A 70 kg outdoor robot runs on four of these wheels, each carrying 172 N, three times that off a kerb, and up to 24 N m of drive torque. Measured from the axle flange's face, a solid rubber tyre of 280 mm outside diameter is bonded on from 43 mm inboard to 7 outboard, on a seat 226 mm across and 43 wide; the flange is 72 mm in diameter, with a 30 mm spigot 4 mm long and six M5 threads on a 62 mm circle, and a fixed 46 mm bearing nose stands behind it. To pass gates nothing may stand more than 20 mm outboard of the flange, mud should fall through, and the yearly number is 400.

For 400 a year a die-casting tool is too dear, and milling from solid wastes most of the block. The wheel is sand-cast in A356, and only rim and hub are turned, since only they locate anything.

The hub is dished outboard so that the flange and bearing nose fit inside the rim. It ends 16 mm beyond the flange. A 232 mm lip on the outboard side gives the tyre a shoulder.

Six pairs of spokes, each 10 mm wide at the parting, leave open windows for mud, with 3° of draft both ways. At the hub's edge 24 N m is 615 N, or 51 N a spoke. With about 12 mm of thickness that bends them at under 10 MPa.

The six screws clamp 8 mm of hub, and the 30 mm bore centres the wheel. The rim is 4 to 5 mm thick under the tyre.

The part in FreeCAD (millimetres):

```python
"""Wheel. The axle flange's face, the brief's datum, is at z = 45 here, and +z looks outboard."""

import math
import FreeCAD as App
import Part
from FreeCAD import Vector

CLEAR = {2.5: 2.9, 3: 3.4, 4: 4.5, 5: 5.5, 6: 6.6}
LEAD_IN = 0.5
BOTH = (-1, 1)


def ring_of(d, count, start=0):
    """Points on a pitch circle."""
    return [(d / 2 * math.cos(a), d / 2 * math.sin(a)) for a in (math.radians(start + 360 * k / count) for k in range(count))]


def holes(z, points, d, depth):
    """Plain holes into a face at height z."""
    return [Part.makeCylinder(d / 2, depth, Vector(x, y, z - depth)) for x, y in points]


def broken(profile):
    """A turned profile of corners (diameter, z) or (diameter, z, chamfer), as points on XZ with its chamfers cut."""
    points, out = [Vector(p[0] / 2, 0, p[1]) for p in profile], []
    for k, p in enumerate(points):
        size = profile[k][2] if len(profile[k]) > 2 else 0
        out += [p + (q - p).normalize() * size for q in (points[k - 1], points[(k + 1) % len(points)])] if size else [p]
    return out


def turn(profile):
    points = broken(profile)
    face = Part.Face(Part.makePolygon(points + [points[0]]))
    return face.revolve(Vector(0, 0, 0), Vector(0, 0, 1), 360)


HUB_Z, HUB_PILOT, WHEEL_SCREWS = 45, 30, ring_of(62, 6, 30)
TYRE_IN = 2
TYRE_W = 50
TYRE_OUT = TYRE_IN + TYRE_W
RIM_D, RIM_SEAT, RIM_LIP_IN, RIM_LIP_Z = 232, 226, 211, 46
HUB_D, HUB_FACE, HUB_CAP, WHEEL_SCREW_Z = 78, 58, 50, 53
SPOKE_PAIRS, SPOKE_W, SPOKE_GAP = 6, 10, 10
WHEEL_PARTING, CAST_DRAFT = 47, 3
WHEEL_FRONT = [(RIM_D, WHEEL_PARTING), (RIM_D - 1, TYRE_OUT), (RIM_LIP_IN + 3, TYRE_OUT), (RIM_LIP_IN, TYRE_OUT - 2.5), (HUB_D, HUB_FACE), (HUB_CAP + 4, HUB_FACE), (HUB_CAP, HUB_FACE + 2), (0, HUB_FACE + 3)]
WHEEL_BACK = [(HUB_D, HUB_Z), (HUB_D + 8, HUB_Z - 1), (RIM_LIP_IN, 38), (RIM_SEAT - 10, 35), (RIM_SEAT - 8, TYRE_IN + 1)]
WHEEL = [(0, HUB_Z + 5), (HUB_PILOT, HUB_Z + 5), (HUB_PILOT, HUB_Z, LEAD_IN), *WHEEL_BACK, (RIM_SEAT, TYRE_IN + 1, 1), (RIM_SEAT, RIM_LIP_Z), (RIM_D, RIM_LIP_Z), *WHEEL_FRONT]


def window_wire(side_angle, side_offset, z, grow):
    """One opening about +x, between two sides, the hub and the rim, with round corners; grow widens it all round."""
    corner = 3
    outer, inner = RIM_LIP_IN / 2 - 1, HUB_D / 2 + 1
    a, r = math.radians(side_angle), corner + grow
    along, normal = Vector(math.cos(a), math.sin(a), 0), Vector(-math.sin(a), math.cos(a), 0)

    def rounded(reach, way):
        """A corner's points: on the side, halfway, and on the hub's or rim's arc."""
        inset = side_offset - corner
        centre = normal * inset + along * math.sqrt(reach ** 2 - inset ** 2)
        radial = centre * (way / reach)
        middle = (normal + radial).normalize()
        return [centre + v * r + Vector(0, 0, z) for v in (normal, middle, radial)]

    def flipped(points):
        return [Vector(p.x, -p.y, p.z) for p in points]

    rim, hub = rounded(outer - corner, 1), rounded(inner + corner, -1)
    rim_low, hub_low = flipped(rim), flipped(hub)
    curves = [
        Part.Arc(rim_low[2], Vector(outer + grow, 0, z), rim[2]),
        Part.Arc(rim[2], rim[1], rim[0]),
        Part.LineSegment(rim[0], hub[0]),
        Part.Arc(hub[0], hub[1], hub[2]),
        Part.Arc(hub[2], Vector(inner - grow, 0, z), hub_low[2]),
        Part.Arc(hub_low[2], hub_low[1], hub_low[0]),
        Part.LineSegment(hub_low[0], rim_low[0]),
        Part.Arc(rim_low[0], rim_low[1], rim_low[2]),
    ]
    return Part.Wire([c.toShape() for c in curves])


def spoke_windows():
    """The openings between the spokes, drafted both ways from the parting: a slot in each pair, and a sector between two pairs."""
    depth = 13
    grow = depth * math.tan(math.radians(CAST_DRAFT))
    pitch = 360 / SPOKE_PAIRS
    windows = []
    for start, side_angle, side_offset in ((0, 0, SPOKE_GAP / 2), (pitch / 2, pitch / 2, -SPOKE_GAP / 2 - SPOKE_W)):
        for way in BOTH:
            window = Part.makeLoft([
                window_wire(side_angle, side_offset, WHEEL_PARTING, 0),
                window_wire(side_angle, side_offset, WHEEL_PARTING + way * depth, grow),
            ], True, True)
            for k in range(SPOKE_PAIRS):
                windows.append(window.rotated(Vector(0, 0, 0), Vector(0, 0, 1), start + k * pitch))
    return windows


def cast_wheel(profile):
    return turn(profile).cut(spoke_windows())


wheel = cast_wheel(WHEEL)
wheel = wheel.cut(holes(HUB_FACE + 1, WHEEL_SCREWS, 9.5, HUB_FACE + 1 - WHEEL_SCREW_Z))
wheel = wheel.cut(holes(WHEEL_SCREW_Z, WHEEL_SCREWS, CLEAR[5], WHEEL_SCREW_Z - HUB_Z))

result = wheel.removeSplitter()
Part.show(result)
```
